- Driven pulley of a laboratory shaker, turning the first of three cranks at 10 to 500 rpm.
- Belt: round, 4 mm, from a motor pulley with a 36 mm belt diameter. The ratio is 5:1.
- Datum: crank axis and belt mid-plane.
- The crank's web, 39.97 mm in diameter, reaches from 5 mm below the belt plane to 5 mm above. The pulley is lowered over it.
- A steel counterweight lies on the web's top face and carries the torque to the crank. Its two M5 screws come down at (±50,20) and reach 8 mm below that face.
- The crank's bearing housing, 44 mm across, ends 7 mm below the belt plane.
- Torque: 0.5 N m. Extra mass on the crank is unwelcome.
- 1,500 a year, running for days in room air.

A 5:1 ratio from 36 mm asks for a 180 mm belt diameter. The groove is a 60° vee that holds the 4 mm cord on its flanks. Its floor stays 0.4 mm below the cord, so the belt wedges and doesn't bottom. The rim stands level with the cord's outside, at 184 mm.

The disc is 10 mm thick, the same as the web. Its top is then flush with the web, and the counterweight lies flat on both. Its underside clears the bearing housing by 2 mm. The screws get two M5 threads through the full thickness. The belt drives with only 0.5 / 0.09 = 5.6 N, so strength decides nothing.

Rim, groove and 40 mm bore are turned in one chucking, so the groove runs true to the crank and the belt tension stays even. A 0.5 mm chamfer at the lower edge of the bore leads it onto the web. In aluminium the plain disc weighs about 0.65 kg; steel would make it 1.9 kg.

The part in build123d (millimetres):

```python
"""Large pulley."""

import math
from build123d import *

CUT = Mode.SUBTRACT
WEB_D = 40
WEB_T = 10
PULLEY_SCREWS = [(-50, 20), (50, 20)]
BELT_D = 4
LARGE_PULLEY = 180


def outline(points, mode=Mode.ADD):
    add(Face(Wire.make_polygon([Vector(p) for p in points])), mode=mode)


def rod(d, z0, z1, mode=Mode.ADD):
    with Locations((0, 0, (z0 + z1) / 2)):
        Cylinder(d / 2, abs(z1 - z0), mode=mode)


def holes(places, d, depth=4):
    with Locations(*places):
        rod(d, -depth, depth, CUT)


def belt_groove(d):
    """Half section of the 60 degree vee in which the belt's middle runs on diameter d; the rim stands 2 over it."""
    rim, floor = ((BELT_D + h) * math.tan(math.radians(30)) for h in (2, -2.4))
    return [(d / 2 + 2, -rim), (d / 2 - 2.4, -floor), (d / 2 - 2.4, floor), (d / 2 + 2, rim)]


r, z = LARGE_PULLEY / 2 + 2, WEB_T / 2
with BuildPart() as pulley:
    with BuildSketch(Plane.XZ):
        outline([(WEB_D / 2, 0.5 - z), (WEB_D / 2 + 0.5, -z), (r, -z), *belt_groove(LARGE_PULLEY), (r, z), (WEB_D / 2, z)])
    revolve()
    holes(PULLEY_SCREWS, 5, z)

result = pulley.part
```
